A ball caster hangs under the front of a small robot on this stem. Measure from the deck's underside.

- Deck: 1.5 mm aluminium with a 3.2 mm hole. Above it goes one M3 nut, 2.4 mm high, tightened to 0.4 N m.
- Cup: nylon, moulded round the stem's lower end. Its top is 5.1 mm below the deck, and the ball's socket begins 8.9 mm below. At least 1 mm of nylon must stay between stem and ball.
- The cup must neither turn nor pull off.
- A screw head lies under the deck, 4.1 mm from the stem's axis at its nearest.
- Load: 1.5 N upward in use. A wall hit gives about 80 N sideways, 14 mm below the deck.
- Dry rooms. 30,000 a year.

The stem needs a thread above, a shoulder against the deck and a grip for the nylon below. All of that can be turned from hexagon bar in one set-up, and free-cutting brass C360 suits it.

The bar is 4.7 mm across flats, which passes the screw head and gives the nut a shoulder to pull against. At 0.4 N m the nut clamps with about 0.4 / (0.2 × 0.003) = 670 N. Over a half-width of 2.35 mm that resists 1.57 N m, more than the 80 × 0.014 = 1.12 N m of the wall hit, so the stem doesn't tip over on its shoulder, though one side may lift slightly.

The thread ends 6 mm above the shoulder. Its relief is 1.3 mm long and lies inside the deck, so the nut meets only full thread.

Below, the hexagon is 7.6 mm long and leaves 1.3 mm of nylon over the ball. A groove 3.6 mm in diameter stops the cup from pulling off, and the 0.8 mm hexagon foot under it stops it turning.

CAD program (OpenSCAD, mm):

```openscad
// Caster stem. z = 0 bears on the deck. The cup holds the hexagon above the neck, and the hexagon foot below it keys the stem in.

$fn = 96;

SHEET = 1.5;
DECK_GAP = 23;
TYRE_D = 60;
AXLE_Z = TYRE_D / 2;
DECK_Z = AXLE_Z - DECK_GAP / 2 - SHEET;
M3 = 3;
BAR_AF = 4.7;
BALL_D = 8;
BALL_PLAY = 0.1;
CUP_ROOF = 1.3;  // nylon between the ball and the stem's foot
STEM_FOOT_L = 0.8;
STEM_THREAD = 6;
STEM_CHAMFER = 0.35;
// thread relief and neck are as wide as one tool
STEM_RELIEF_D = 2.3;
STEM_NECK_D = 3.6;
STEM_GROOVE_L = 1.3;
STEM_L = DECK_Z - BALL_D - BALL_PLAY - CUP_ROOF;
eps = 0.01;

module hexagon(h) {
    cylinder(h = h, d = BAR_AF / cos(30), $fn = 6);
}

module neck() {
    translate([0, 0, -eps])
        cylinder(h = STEM_GROOVE_L + 2 * eps, d = STEM_NECK_D);
}

module thread() {
    rotate_extrude()
        polygon([
            [0, -eps],
            [STEM_RELIEF_D / 2, -eps],
            [STEM_RELIEF_D / 2, STEM_GROOVE_L],
            [M3 / 2, STEM_GROOVE_L],
            [M3 / 2, STEM_THREAD - STEM_CHAMFER],
            [M3 / 2 - STEM_CHAMFER, STEM_THREAD],
            [0, STEM_THREAD]
        ]);
}

module stem() {
    union() {
        translate([0, 0, -STEM_L]) {
            hexagon(STEM_FOOT_L);
            translate([0, 0, STEM_FOOT_L]) {
                neck();
                translate([0, 0, STEM_GROOVE_L])
                    hexagon(STEM_L - STEM_FOOT_L - STEM_GROOVE_L);
            }
        }
        thread();
    }
}

stem();
```
